We need a guide that carries a loom of leads along the inside of a rover's body. It hangs under a level 2 mm sheet shelf. Take the middle between its two fixing screws as the datum. The screws are 2.9 × 9.5 tapping screws, 20 mm apart along the loom, and come down through the shelf.

The loom has 20 places, in four rows of five at 7 mm pitch, five across. A place takes one lead of at most 5 mm, a pair of at most 4 mm each, or the three thin cores of a servo; the fullest loom has 26 leads. Its middle runs 26.5 mm below the shelf. The body's side wall stands 25 mm to one side of the datum.

The loom weighs about 0.3 kg and sees jolts of 3 g at -30 °C. Nothing may chafe the leads or let them drop onto the motors below. Eight a year.

Twenty places at 7 mm pitch need an opening of about 36 × 29 mm. I make it a closed ring, because an open hook could let a lead drop. The price is that leads have to be threaded through endwise.

The ring is 30 mm long with 3 mm walls and rounded inside corners. Outside it is 42 mm wide, which leaves 4 mm to the side wall. A foot 12 mm high sets the loom's middle 26.5 mm below the shelf and gives the screws depth. They reach 7.5 mm into 2.5 mm pilot holes that are 10 mm deep, so 2 mm of plastic stays between hole and leads.

The load is only 0.3 × 3 × 9.81 = 9 N, so printed PETG is ample. It is printed on its end with the ring upright. The opening then needs no support, and the layers run unbroken round the ring.

The leads rub on both mouths of the opening at every jolt, and a sharp square edge there would chafe them. Both edges are therefore rounded to 1 mm, all the way round, which leaves 2 mm of the wall flat at each end. One mouth is printed against the bed, so any burr there is scraped off.

CAD program (FreeCAD, mm):

```python
"""Cable saddle."""

import FreeCAD as App
import Part
from FreeCAD import Vector

PILOT = {2.2: 1.9, 2.9: 2.5, 3.5: 2.9}  # pilot hole by tapping screw size
SADDLE_PITCH = 20
SADDLE_FOOT, SADDLE_WALL, LOOM, LOOM_PITCH = (30, 14, 12), 3, (4, 5), 7  # a ring round 4 x 5 places for leads


def slab(xs, ys, zs):
    """A block between two values of x, y and z."""
    sizes = [b - a for a, b in (xs, ys, zs)]
    return Part.makeBox(*sizes, Vector(xs[0], ys[0], zs[0]))


def holes(d, points, z, depth):
    """Holes down from the level z."""
    return [Part.makeCylinder(d / 2, depth, Vector(x, y, z - depth)) for x, y in points]


def pad(width, length, radius, x, height, centre=(0, 0)):
    """A rounded rectangle across y and z, extruded along x from the level x."""
    block = slab((x, x + height), span(width, centre[0]), span(length, centre[1]))
    corners = [e for e in block.Edges if abs(e.CenterOfMass.x - (x + height / 2)) < 1e-6 and e.BoundBox.XLength > height / 2]
    return block.makeFillet(radius, corners)


def span(size, middle=0):
    return middle - size / 2, middle + size / 2


LOOM_SIZE = [n * LOOM_PITCH + 1 for n in LOOM]


def make_cable_saddle():
    """A ring on a foot; the loom runs through it along x.

    Drawn upside down: the origin is the datum, z = 0 lies against the shelf's underside, and z points down.
    """
    (length, width, height), (out, across) = SADDLE_FOOT, LOOM_SIZE
    middle = (0, height + out / 2)
    saddle = slab(span(length), span(width), (0, height))
    saddle = saddle.fuse(pad(across + 2 * SADDLE_WALL, out + 2 * SADDLE_WALL, 2 + SADDLE_WALL, -length / 2, length, middle))
    saddle = saddle.cut(pad(across, out, 2, -length / 2, length, middle)).removeSplitter()
    mouths = []
    for e in saddle.Edges:
        c = e.CenterOfMass
        at_end = abs(abs(c.x) - length / 2) < 1e-4
        if at_end and abs(c.y) < across / 2 + 0.01 and abs(c.z - middle[1]) < out / 2 + 0.01:
            mouths.append(e)
    saddle = saddle.makeFillet(1, mouths)  # the leads rub here
    return saddle.cut(holes(PILOT[2.9], [(x, 0) for x in span(SADDLE_PITCH)], 10, 10))


result = make_cable_saddle()
Part.show(result)
```
